The fixed half of a small brushless drone motor holds the wound stator and the two bearings of the rotor. 2,400 a year.

Heights are from the mounting face, in mm.
- It stands on an arm and is held from below by four M3 screws on a 16 circle, which enter it by 3.4.
- Two ball bearings, 4 x 9 x 4, sit at heights 2 to 6 and 10.5 to 14.5. The rotor lifts on the lower one with 15 N and pushes down on the upper one in landings.
- The stator has an 11 bore, is 7 high and starts at height 6.5. Its coils hang down to height 5. It is glued on.
- Three leads, 5.4 wide side by side, leave on one side at the mounting face.
- The shaft has a 7 mm collar at height 15.

Peak torque is 0.2 N m. The motor runs at 30,000 rpm, outdoors.

At 30,000 rpm the two bearings must line up with each other and with the stator, so this is a turned part with both bearing seats bored. A 7.8 mm land between the seats gives each bearing a shoulder. The rotor's 15 N lift presses the lower outer ring up against it, at about 1 MPa.

The tube is 10.96 mm outside, which leaves 0.04 mm for glue in the stator's bore, and its wall round the upper bearing is just under 1 mm. With a wall that thin and M3 threads only 3.4 mm engaged, I choose aluminium 7075. A 13 mm step carries the stator at height 6.5.

The flange is 22 mm across and 4 mm thick, so it ends 1 mm below the coils. Torque loads each screw with 0.2 N m / 8 mm / 4, about 6 N. Four scallops are milled between the screws. They save mass, and the leads leave through one of them. The part is then anodised with both bearing seats plugged. They are bored to 8.99 mm, a light press of 0.01 mm on the bearings. A usual layer of 0.01 mm grows outward by half, so it would narrow the seats by another 0.01 mm, double the press and could take up the play of the balls.

CAD program (build123d, mm):

```python
"""Motor base."""

from build123d import *

MOTOR_PCD = 16
BASE_D, BASE_T, SCALLOP_D, SCALLOP_AT = 22, 4, 12, 13.3
TUBE_D, TUBE_TOP, STATOR_SEAT_D, GLUE_GAP = 11, 14.5, 13, 0.04
BEARING_D = 9
BEARING_W = 4
LAND_D = 7.8
BEARING_SEAT_D = BEARING_D - 0.01
BEARINGS_Z = (2, TUBE_TOP - BEARING_W)
STATOR_Z = 6.5
LEAD_IN = 0.3
UP = (Align.CENTER, Align.CENTER, Align.MIN)


def section(points):
    """Half the section of a round piece, from points (radius, z)."""
    with BuildSketch(Plane.XZ) as shape:
        with BuildLine():
            Polyline(*points, close=True)
        make_face()
    return shape.sketch


def base_profile():
    low, high, r, c = BEARINGS_Z[0] + BEARING_W, BEARINGS_Z[1], (TUBE_D - GLUE_GAP) / 2, LEAD_IN
    seat = BEARING_SEAT_D / 2
    return [(seat + c, 0), (BASE_D / 2 - c, 0), (BASE_D / 2, c), (BASE_D / 2, BASE_T - c), (BASE_D / 2 - c, BASE_T), (STATOR_SEAT_D / 2, BASE_T),
            (STATOR_SEAT_D / 2, STATOR_Z), (r, STATOR_Z), (r, TUBE_TOP - c), (r - c, TUBE_TOP), (seat + c, TUBE_TOP), (seat, TUBE_TOP - c),
            (seat, high), (LAND_D / 2, high), (LAND_D / 2, low), (seat, low), (seat, c)]


with BuildPart() as base:
    revolve(section(base_profile()), Axis.Z)
    with PolarLocations(SCALLOP_AT, 4):
        Hole(SCALLOP_D / 2)
    with PolarLocations(MOTOR_PCD / 2, 4, 45):  # standard 16 mm motor pattern, M3
        Cylinder(3 / 2, BASE_T, align=UP, mode=Mode.SUBTRACT)

result = base.part
```
